An operator panel has to sit on top of an aluminium post, sloping toward the person in front. Design what joins them.

Heights count from the top of the post's cap, depths from the post's front face, which is 90 mm wide. The post has two M6 threads on that face's centre line, 35 and 85 mm below the top. The panel's back takes four M4 screws on a 75 × 75 pattern. The pattern's middle belongs 58 mm above the top and 37 mm behind the front face, with the panel 44° from level.

The panel is 266 mm along the slope and 340 wide, and weighs about 5 kg. Its upper edge lies 111 mm up the slope from the pattern's middle. People lean on that edge; allow 200 N. Two cables leave the back through a 21 mm grommet in the middle of the pattern, and a finger must be able to seat it. The area is wiped down wet. 1,200 a year.

Post face and panel back are two planes 134° apart, so one strip with one bend joins them. I cut it from 4 mm stainless 304, which needs no paint where hands and wet cloths rub it, and make it 90 mm wide like the post.

The leg runs 118 mm down from the bend and takes both M6 screws. The arm runs 104 mm up the slope, 10.5 mm past the upper M4 holes. A 48 mm window in the pattern's middle clears the grommet and lets a finger in.

That window is the weakest place, with 42 mm of width left. 200 N on the panel's upper edge, pushed square to the panel, acts 111 mm away, so the stress would be 22,200 / (42 × 4² / 6), about 198 MPa, if the panel's own back gave no help. The steel yields above 200. That alone leaves almost nothing, but the back is screwed down above and below the window and carries part of the load across it.

CAD program (OpenSCAD, mm):

```openscad
// Panel bracket. The panel's back is z = 0, and x runs down its slope from the panel's middle, which lies 22 mm below the middle of the M4 pattern along the slope.

$fn = 96;
eps = 0.01;

CLEARANCE_M4 = 4.5;
CLEARANCE_M6 = 6.6;

PANEL_TILT = 44;
DISPLAY_AT = [-22, 0];
BRACKET_WINDOW = 48;  // keeps the bracket's edge away from the cable, and lets a finger seat the grommet
VESA = [for (x = [-37.5, 37.5], y = [-37.5, 37.5]) DISPLAY_AT + [x, y]];  // VESA 75
BRACKET_PLATE = 4;
BRACKET_WIDTH = 90;
BRACKET_BEND = 34;
BRACKET_ARM = -70;
BRACKET_LEG = 118;
BRACKET_SCREWS = [53, 103];

t = BRACKET_PLATE;
corner = [BRACKET_BEND, -t / 2];
bend_angle = 90 - PANEL_TILT;
bend_radius = 1.5 * t;  // at the middle of the plate

function arc(centre, r, from, to, steps = 24) =
    [for (k = [0:steps]) let (a = from + (to - from) * k / steps) centre + r * [cos(a), sin(a)]];

// A through hole, down from the plate's face at z = 0
module drill(d) {
    translate([0, 0, -t - eps]) cylinder(d = d, h = t + 2 * eps);
}

module bracket_leg_places() {
    translate([BRACKET_BEND, 0, -t / 2])
        rotate([0, bend_angle, 0])
            for (x = BRACKET_SCREWS)
                translate([x, 0, t / 2]) children();
}

// The bent plate's side view, as (x, z)
module bracket_profile() {
    centre = corner - bend_radius * [tan(bend_angle / 2), 1];
    leg_end = corner + BRACKET_LEG * [cos(bend_angle), -sin(bend_angle)];
    across = t / 2 * [sin(bend_angle), cos(bend_angle)];
    polygon(concat(
        [[BRACKET_ARM, 0]],
        arc(centre, bend_radius + t / 2, 90, PANEL_TILT),
        [leg_end + across, leg_end - across],
        arc(centre, bend_radius - t / 2, PANEL_TILT, 90),
        [[BRACKET_ARM, -t]]
    ));
}

module bracket() {
    difference() {
        rotate([90, 0, 0])
            linear_extrude(height = BRACKET_WIDTH, center = true)
                bracket_profile();
        for (place = VESA)
            translate(place) drill(CLEARANCE_M4);
        bracket_leg_places() drill(CLEARANCE_M6);
        translate(DISPLAY_AT) drill(BRACKET_WINDOW);
    }
}

bracket();
```
